- The gear room in a robot's wrist is open at the back for assembly; this piece closes it and keeps the grease in.
- Milled back face of the housing, 82 mm behind the pivot: about 114 x 92 mm outside, with a 102 x 80 mm opening.
- Four M3 threads on a 98 x 76 mm rectangle, in posts at the opening's corners.
- It swings with the wrist between two beams 124 mm apart. Everything must stay within 130 mm of the pivot.
- Weld spatter outside, grease without pressure inside; sealant is allowed.

The grease has no pressure and the face behind is milled flat, so a flat 2 mm plate on sealant is enough. It is laser cut from S235, which stands spatter, then deburred and painted.

At 112 x 91 mm it lies just inside the housing's outline, so no edge sticks out to catch as the wrist swings. It still overlaps the opening by 5 mm or more on every side, which gives the sealant its land.

The four M3 clearance holes follow the posts. Corners of 7 mm radius match a rounded housing. With screw heads the cover ends 87 mm behind the pivot, and its corners swing at less than 100 mm, well inside the 130 mm allowed.

CAD program (OpenSCAD, mm):

```openscad
// Wrist cover. z = 0 is the housing's back face, 82 mm behind the pivot; z points away from the pivot, and x runs along its axis.

$fn = 96;

CLEAR_3 = 3.4;
SHEET = 2;  // lids and covers
WRIST_Y = 57;
WRIST_Z = 46;
WRIST_COVER_SCREWS = [98, 76];
CORNER_R = 7;

module corners(w, h) {
    for (i = [1, -1], j = [1, -1])
        translate([i * w / 2, j * h / 2])
            children();
}

module cover() {
    linear_extrude(height = SHEET)
        difference() {
            offset(r = CORNER_R)
                square([2 * WRIST_Y - 2 - 2 * CORNER_R, 2 * WRIST_Z - 1 - 2 * CORNER_R], center = true);
            corners(WRIST_COVER_SCREWS[0], WRIST_COVER_SCREWS[1])
                circle(d = CLEAR_3);
        }
}

cover();
```
